Between a robot's elbow joint and its forearm the arm turns through 90° and becomes slimmer. This piece makes that turn. The datum is the crossing of the two axes.

- Elbow seam: middle 61.9 mm up. Skin 116 mm across, ending 6.9 mm before the seam. The mating flange has a 61.95 mm spigot, 6 mm long, and sixteen 120° V teeth, their flanks at 30° to the seam, from 85 to 94 mm across; one, pointing toward the forearm, is 2.5 mm wider.
- Forearm seam: middle 66 mm out. Skin 92 mm, ending 6 mm before the seam. Spigot 51.95 by 6 mm, sixteen teeth from 66 to 74 mm; one, pointing away from the elbow joint, is 2 mm wider.
- Half clamps with 30° faces grip rims of 94 and 74 mm. Rubber bands over the clamps close both gaps; their lips press on the end walls.
- Loose wires pass through and twist.
- Load: 150 N m, repeated; 260 N m in a collision.
- Splash-proof and smooth to the hand. 4,000 a year.

A mitred, welded tube would have a weld in its inner corner and could not slim from 116 to 92 mm without a further piece. At 4,000 a year a metal mould pays, and a sand core forms the hollow and comes out through the flange bores. So the bend is gravity die cast in A356, treated to T6 for the repeated load, turned and milled at both ends, and painted.

The skin leaves both seams square and narrows evenly round the turn, with 4 mm walls that thicken toward the inner corner. The two end walls are 6.5 mm, because they carry the moment from the narrow clamp neck out to the skin. Each neck runs into its end wall with a 1.5 mm cove against fatigue. In the inner corner the seams leave the skin only 2 by 9 mm to turn in, so it is nearly sharp there. The hollow keeps back from this corner and leaves about 6 mm of metal; with 4 mm walls here too, the two end walls would meet in a straight edge only 5 mm from the skin.

Both ends have a V rim for the clamps, a bore of 62 or 52 mm for the spigot, and sixteen tooth pockets with one wider. The wires cross through the open middle. The skin's edges at the seams have a 0.4 mm chamfer.

Two kinds of edge inside are rounded: by 2 mm where the hollow meets the end walls, because a sharp corner there would invite hot tears and fatigue cracks, and by 1 mm at the inner rims of both bores, where a sharp edge could chafe the loose wires.

The part in build123d (millimetres):

```python
"""Elbow bend."""

import math
from types import SimpleNamespace as Sizes
from build123d import *

UPPER_OFFSET = 137.8
FOREARM_OFFSET = 7
LEAD = 0.5  # lead-in chamfer
EDGE, EDGE_RUN = 0.4, 0.3  # chamfer on the cut edges that a hand meets, and how far it runs on past the skin
FLANK = math.tan(math.radians(30))  # teeth and clamp faces
LARGE_SEAM = Sizes(name="Large", r=58, gap=13.8, rim=47, neck=43, half=2.7, band=42.5, pilot=31, bore=27, spigot=6, shoulder=6.5, cove=1.5,
                   teeth=16, odd=2.5, root=0.9, face=0.6, tip=-1.1, apex=-1.6, clamp_bore=44.6, clamp_r=56.6, clamp_w=12, screw=4, screw_l=16, screw_r=52, seat=6)
MID_SEAM = Sizes(name="Forearm", r=46, gap=12, rim=37, neck=34.5, half=2.3, band=33, pilot=26, bore=22, spigot=6, shoulder=6.5, cove=1.5,
                 teeth=16, odd=2, root=0.9, face=0.6, tip=-0.8, apex=-1.3, clamp_bore=35.5, clamp_r=44.6, clamp_w=10.6, screw=3, screw_l=10, screw_r=41.2, seat=4.5)
LARGE = Sizes(
    name="Large", seam=LARGE_SEAM, wall=4, blend=22, rim=35, slant=25,  # housing; rim and cap are measured from the port's axis
    cap_top=64, cap_tilt=12, cap_dome=400, cap_edge=11, cap_draft=1.5, post_r=50, posts=(45, 135, 225, 315), cap_posts=(25, 15, 15, 25),
    gear="strain wave reducer, hat type 25 with crossed roller bearing, 200 and 202 teeth, 67 N m at 2000 rpm, mean 108 N m, peak 157 N m, momentary 284 N m",
    flange_top=11, ring_low=9, gear_low=15, hat_low=34, hat_top=37, seat=43, web=7, deck=77,  # heights
    gear_r=55, race_r=42, roller=5, rollers=36, ring_r=41, pitch_r=32, seal_r=46, seal_h=5, cam=(13, 22), ball=6, balls=23,  # gear
    bolt=4, bolt_l=35, bolt_r=51, bolts=10, out_l=12, out_r=36.6, outs=16, out_seat=3.5,  # gear and flange screws
    front=(20, 26, -2.5, 7), rear=(15, 21, 35, 7), cam_r=16.5, bore_r=11.5, liner_r=10.5, gasket=(90, 1.5),  # shaft; bearings: radii, z, width
    motor="frameless servo motor set 76 x 22, 16 poles, 48 V, 1.6 N m, peak 4.5 N m, 0.11 N m/A, 3100 rpm",
    stator_r=38, air_r=26, rotor_r=20, stack=(50, 72), coil=5, poles=16,  # motor
    star_r=42.4, star_hub=25, washer_r=21, key=(4, 1.2), clip=(14.3, 1.5),  # clutch of the brake: at a friction of 0.15 it slips at 1.7 N m
    wave=Sizes(radii=(15.5, 19.4), t=0.45, count=5.5, force=320, high=5.5, free=7.9),  # that is 170 N m at the joint, 1.6 times the level arm with its load
    code_r=24, magnet_bore=16.5, sensor_at=190,  # code ring
    brake_r=44.5, brake_at=180, pin_d=6, pin_l=22, pin_head=10, pin_rib=14,  # brake pin
    board_r=53.4, board_flat=44, tie_at=12, shaft_plug=(29, -3), port_plug=(25, 21), fused_plug=(4, -44), motor_plug=(17.5, -25), reader_plug=(38, 0), plug_h=22, clip_at=315, clip_post=15, clip_d=4,  # board
    phase_wire="AWG16 silicone", phase_amps=14.5, rated=108, peak=150)  # 14.5 A x 0.11 N m/A x 101 x 2/3 in the gear; 20 A at the peak
LARGE_HOUSING = Sizes(name="Large housing", size=LARGE, height=UPPER_OFFSET / 2, port=UPPER_OFFSET / 2, extra=0)
BEND_IN, BEND_OUT, BEND_WALL, BEND_FULLNESS = UPPER_OFFSET - FOREARM_OFFSET - LARGE_HOUSING.height, 66, 4, 0.55  # seams from the crossing of the axes
BEND_PULL = 8  # draws the hollow back from the inner corner, so that the end walls don't meet in an edge there
HOLLOW_ROUND, BORE_ROUND = 2, 1  # where the hollow meets the end walls, and at the inner rims of the bores, where wires rub
ALONG_X = Rot(0, 90, 0)
QUARTER = (1, math.sqrt(0.5), 1)  # weights of a quarter circle


def polar(r, angle):
    return r * math.cos(math.radians(angle)), r * math.sin(math.radians(angle))


def eased(corners):
    """Corners (u, v), (u, v, chamfer) or (u, v, 0, radius) as points, each with the centre of the arc that leads to it, or None."""
    path = []
    for before, corner, after in zip(corners[-1:] + corners, corners, corners[1:] + corners[:1]):
        point = Vector(corner[:2])
        if len(corner) == 2:
            path.append((point, None))
            continue
        back, on = ((Vector(other[:2]) - point).normalized() for other in (before, after))
        half = math.acos(back.dot(on)) / 2
        leg = corner[2] or corner[3] / math.tan(half)
        centre = None if corner[2] else point + (back + on).normalized() * (corner[3] / math.sin(half))
        path += [(point + back * leg, None), (point + on * leg, centre)]
    return path


def outline(corners, plane=Plane.XZ):
    path = eased(corners)
    with BuildSketch(plane) as sketch:
        with BuildLine():
            for (start, _), (end, centre) in zip(path[-1:] + path, path):
                if centre is None:
                    Line(start, end)
                else:
                    ThreePointArc(start, centre + ((start + end) / 2 - centre).normalized() * (end - centre).length, end)
        make_face()
    return sketch.sketch


def turned(corners, at=Location(), mode=Mode.ADD, arc=360):
    revolve(at * outline(corners), Axis.Z.located(at), arc, mode=mode)


def vee(c, r):
    """Half the width of the two flanges at a radius."""
    return c.half + (c.rim - r) * FLANK


def tooth_flats(c):
    """Angle and extra width of each tooth: one is wider and clocks the seam."""
    return [(360 * k / c.teeth, 0 if k else c.odd) for k in range(c.teeth)]


def vee_radius(c, half):
    return c.rim - (half - c.half) / FLANK


def pocketed_side(c):
    """From the shoulder over the neck to the face; under the arm's full moment the neck is a cove, against fatigue."""
    neck = [(vee_radius(c, c.gap / 2), -c.gap / 2, 0, c.cove)] if c.cove else [(c.neck, -c.gap / 2), (c.neck, -vee(c, c.neck))]
    return [(c.rim, -c.gap / 2), *neck, (c.rim, -c.half), (c.rim, c.face)]


def pocketed_bore(c):
    floor = c.apex - 0.3
    return [(c.band - 0.5, c.face), (c.band - 0.5, floor), (c.pilot, floor, LEAD)]


def tooth(c, flat):
    top = c.root + 0.2
    wide = flat / 2 + (top - c.apex) / FLANK
    crest = [(flat / 2, c.apex), (-flat / 2, c.apex)] if flat else [(0, c.apex)]
    return outline([(-wide, top), (wide, top), *crest], Plane.YZ.offset(c.band - 3))


def shoulder_back(c):
    """The inner face of the wall that carries a pocketed flange."""
    return -c.gap / 2 - c.shoulder


def shoulder_edge(c):
    """The chamfer where the shoulder of a seam meets the skin."""
    return [(c.r - EDGE, -c.gap / 2), (c.r + EDGE_RUN, -c.gap / 2 - EDGE - EDGE_RUN)]


def break_shoulder(c, at):
    start, end = shoulder_edge(c)
    turned([start, end, (c.r + 1, end[1]), (c.r + 1, 0), (start[0], 0)], at, Mode.SUBTRACT)


def add_pocketed_flange(c, at):
    """A V flange with its pilot bore and pockets."""
    low = shoulder_back(c)
    break_shoulder(c, at)
    turned([(c.pilot - 1, low + 1), (c.rim, low + 1), *pocketed_side(c), (c.pilot - 1, c.face)], at)
    mouth = c.pilot + 2 * BORE_ROUND
    turned([(0, c.face), *pocketed_bore(c), (c.pilot, low, 0, BORE_ROUND), (mouth, low), (mouth, low - 0.5), (0, low - 0.5)], at, Mode.SUBTRACT)
    with BuildPart(mode=Mode.PRIVATE) as pockets:
        for angle, flat in tooth_flats(c):
            extrude(Rot(0, 0, angle) * tooth(c, flat), c.rim - c.band + 4, dir=(*polar(1, angle), 0))
    add(at * pockets.part, mode=Mode.SUBTRACT)


BEND_SEAMS = [(LARGE_SEAM, Pos(0, 0, BEND_IN)), (MID_SEAM, Pos(BEND_OUT, 0, 0) * ALONG_X)]


def bend_body(inset=0):
    """A quarter turn that narrows from the elbow joint to the forearm, and leaves both square."""
    high, long, wide, slim = BEND_IN - LARGE_SEAM.gap / 2, BEND_OUT - MID_SEAM.gap / 2, LARGE_SEAM.r - inset, MID_SEAM.r - inset
    pull = BEND_PULL if inset else 0

    def rail(u, v):
        start, end = Vector(wide * u, wide * v, high), Vector(long, slim * v, slim * u)
        return [start, start + (-pull * max(u, 0), 0, BEND_FULLNESS * (end.Z - high)), end + (BEND_FULLNESS * (start.X - long), 0, 0), end]

    faces = [Face.make_bezier_surface([rail(u, 0), rail(u, v), rail(0, v)], [[w] * 4 for w in QUARTER]) for u in (-1, 1) for v in (-1, 1)]
    faces += [Face(Wire.make_circle(wide, Plane.XY.offset(high))), Face(Wire.make_circle(slim, Plane.YZ.offset(long)))]
    with BuildPart(mode=Mode.PRIVATE) as body:
        add(Solid(Shell(faces)).fix())
        if inset:
            split(bisect_by=Plane.XY.offset(high - LARGE_SEAM.shoulder), keep=Keep.BOTTOM)
            split(bisect_by=Plane.YZ.offset(long - MID_SEAM.shoulder), keep=Keep.BOTTOM)
            fillet([e for wall in body.faces().filter_by(GeomType.PLANE) for e in wall.edges()], HOLLOW_ROUND)
    return body.part


skin, room = bend_body(), bend_body(BEND_WALL)
with BuildPart() as bend:
    add(skin)
    add(room, mode=Mode.SUBTRACT)
    for c, place in BEND_SEAMS:
        add_pocketed_flange(c, place)

result = bend.part
```
